A robot's forearm is open on both sides and needs a cover on each: 600 covers a year for 300 arms. Positions run back from the wrist axis J5 along the forearm's centre line; depths are from its middle plane.

- Flat rim at depth 57, gasket 0.8 thick when tightened.
- M3 threads: 234.4 back (±39 across), 149.4 (±44), 79.4 (±40), 2.4 (±34.5), and one 34.3 ahead on the centre line.
- Four M4 threads in the cover's own rim, to hold fittings on the outside: 135.4 back and 110.4 back (±41 across).
- Drive side: two 35 mm pulleys, at J5 and 137.5 back, with a belt; they reach depth 73. Under the pulley at J5 lies a hub flange, 56 mm across, which reaches depth 59.5.
- Cable side: an air union, 8 mm across at its tip, stands 60.4 back on the centre line and reaches depth 79. Its tube must plug in from outside, and the cover must lift off over it.
- The forearm rolls close to the upper arm: stay within 90 mm of its centre line.
- Coolant mist and chips.

The two sides differ inside, but all their screws lie symmetrically about the centre line. A cover that is symmetrical too fits either side, so one pattern makes all 600. The slot for the air union, 24 × 13 mm, is cut in every cover; on the drive side a plug closes it, and on the cable side a grommet with an 8 mm hole fills it round the union.

The piece is sand cast in A356. A 4 mm flange follows the rim, and a dome rises from it, 3.2 mm thick on top and 3.1 mm at the sides. The dome's sides lean 28°, so it leaves the sand easily. Inside it reaches a depth of 75.8 mm on the centre line and, because the top is crowned, about 74 mm over the edges of the pulley at J5, 1 mm clear of them. Its outermost point, a low button over J5, lies at 81 mm, inside the 90 mm limit.

As cast, the inner wall round J5 clears the hub flange by only 0.4 mm, less than a sand casting can be relied on to hold, so some covers would not seat. A recess is therefore milled round J5 inside, 58 mm across and up to depth 60; it leaves 1 mm all round the flange.

Nine screws sit on small milled seats on the flange, with 3.2 mm of metal under their heads.

The part in FreeCAD (millimetres):

```python
"""Forearm cover. X runs forward along the centre line, with J5 at X = 362.4; Z is the depth from the middle plane."""

import math
import FreeCAD as App
import Part
from FreeCAD import Vector

REACH = 750.6
J2_OUT = 40
UPPER_ARM = 345
ELBOW_UP = 48
FOREARM = math.sqrt((REACH - J2_OUT - UPPER_ARM) ** 2 - ELBOW_UP**2)
J5_AT = (FOREARM, 0)
DRAFT = 1
STOCK = 2
GASKET_SET = 0.8
CLEAR = {3: 3.4, 4: 4.5, 5: 5.5, 6: 6.6, 8: 9, 10: 11}


def contour(circles, inset=0.0, z=0.0):
    """The outline of a band laid anticlockwise round circles (x, y, r), drawn in by inset, at height z."""
    following = circles[1:] + circles[:1]
    normals = [
        math.atan2(y1 - y0, x1 - x0) - math.acos((r0 - r1) / math.hypot(x1 - x0, y1 - y0))
        for (x0, y0, r0), (x1, y1, r1) in zip(circles, following)
    ]

    def on(circle, angle):
        x, y, r = circle
        return Vector(x + (r - inset) * math.cos(angle), y + (r - inset) * math.sin(angle), z)

    edges = []
    for i, circle in enumerate(circles):
        start, end = normals[i - 1], normals[i]
        sweep = (end - start) % (2 * math.pi)
        edges.append(Part.Arc(on(circle, start), on(circle, start + sweep / 2), on(circle, end)).toShape())
        edges.append(Part.LineSegment(on(circle, end), on(following[i], end)).toShape())
    return Part.Wire(edges)


def oblong(x0, y0, x1, y1, r):
    return [(x0 + r, y0 + r, r), (x1 - r, y0 + r, r), (x1 - r, y1 - r, r), (x0 + r, y1 - r, r)]


def pairs(*points):
    return [(x, s * y) for x, y in points for s in ((1, -1) if y else (1,))]


def slope(height, angle=DRAFT):
    return height * math.tan(math.radians(angle))


def rod(d, z0, z1, at=(0, 0)):
    return Part.makeCylinder(d / 2, z1 - z0, Vector(at[0], at[1], z0))


def prism(circles, z0, z1):
    return Part.Face(contour(circles, 0, z0)).extrude(Vector(0, 0, z1 - z0))


def rounded(body, radius):
    """The body with the edges of its uppermost face rounded."""
    top = max(body.Faces, key=lambda f: f.CenterOfMass.z)
    return body.makeFillet(radius, top.Edges)


def drafted(circles, inset, z, height, angle=DRAFT):
    """A contour drawn up along Z with draft."""
    lower = contour(circles, inset, z)
    upper = contour(circles, inset + slope(height, angle), z + height)
    return Part.makeLoft([lower, upper], True, True)


J4_FACE = 112
FORE_HALF, FORE_TIP_R = 57, 40.5
FORE_ROOT = 44
FORE_SIDE = [(J4_FACE + 6, 6 - FORE_ROOT, 6), (160, -10, 41), (180, 949, 1000), (*J5_AT, FORE_TIP_R), (180, -949, 1000), (160, 10, 41), (J4_FACE + 6, FORE_ROOT - 6, 6)]
FORE_FLANGE = 4
DOME, DOME_TOP, DOME_CROWN, DOME_LEAN, DOME_WALL = [(158, 0, 36), (*J5_AT, 32.5)], 79, 90, 28, 3.2
PANEL = [(191, 0, 13), (312, 0, 13)]
PORT = [(302, 0, 6.5), (313, 0, 6.5)]
BUTTON_R = 14
FORE_SCREWS = pairs((128, 39), (213, 44), (283, 40), (360, 34.5), (FOREARM + 34.3, 0))
FORE_EYES = pairs((227, 41), (252, 41))


def crown(high, radius):
    """A long roller that crowns a cover: its ridge lies along X at Z = high, its seam underneath."""
    roller = Part.makeCylinder(radius, 800, Vector(0, 0, -400))
    roller.rotate(Vector(0, 0, 0), Vector(0, 1, 0), 90)
    roller.translate(Vector(0, 0, high - radius))
    return roller


def lens(radius, z0, z1, foot, at=(0, 0)):
    """A shallow dome from radius at z0 to its top at z1, on a sloping foot."""
    ball = (radius**2 + (z1 - z0) ** 2) / (2 * (z1 - z0))
    half = math.asin(radius / ball) / 2
    top, rim = Vector(0, 0, z1), Vector(radius, 0, z0)
    middle = Vector(ball * math.sin(half), 0, z1 - ball + ball * math.cos(half))
    arc = Part.Arc(top, middle, rim).toShape()
    sides = Part.makePolygon([rim, Vector(radius + foot / 2, 0, z0 - foot), Vector(0, 0, z0 - foot), top])
    profile = Part.Face(Part.Wire([arc] + sides.Edges))
    return profile.revolve(Vector(0, 0, 0), Vector(0, 0, 1), 360).translated(Vector(at[0], at[1], 0))


low, flange = FORE_HALF + GASKET_SET - STOCK, FORE_HALF + GASKET_SET + FORE_FLANGE


def dome(wall):
    body = drafted(DOME, 1.1 * wall + 1, flange, 20, DOME_LEAN)
    body = body.common(crown(DOME_TOP - wall, DOME_CROWN))
    return rounded(body, 5 - wall)


cover = rounded(drafted(FORE_SIDE, slope(FORE_HALF) - 0.1, low, flange - low, 2), 1.2)
cover = cover.fuse(dome(0))
cover = cover.fuse(drafted(PANEL, -1, DOME_TOP - 2, 2.8, 30))
cover = cover.fuse(lens(BUTTON_R, DOME_TOP + 0.3, DOME_TOP + 2, 2.5, J5_AT))
cover = cover.removeSplitter()
cover = cover.cut(dome(DOME_WALL))
cover = cover.cut(drafted(DOME, 1.1 * DOME_WALL + 1 - slope(flange - low + 1, 10), low - 1, flange - low + 1, 10))

# Milled floors
seam = FORE_HALF + GASKET_SET
cover = cover.cut(prism(oblong(90, -70, 425, 70, 10), seam - 5, seam))
cover = cover.cut(rod(58, FORE_HALF + 3 - 5, FORE_HALF + 3, J5_AT))  # clears the flange of the J5 hub
cover = cover.cut(prism(PORT, DOME_TOP - 7, DOME_TOP + 5))

# Screw seats and holes
seat = FORE_HALF + FORE_FLANGE
for p in FORE_SCREWS:
    cover = cover.cut(rod(6, seat, seat + 6, p))
    cover = cover.cut(rod(CLEAR[3], seat - FORE_FLANGE - 1, seat + 0.5, p))

# M4 threads, right through the flange
for p in FORE_EYES:
    cover = cover.cut(rod(4, flange - FORE_FLANGE - 2, flange + 0.5, p))

result = cover
Part.show(result)
```
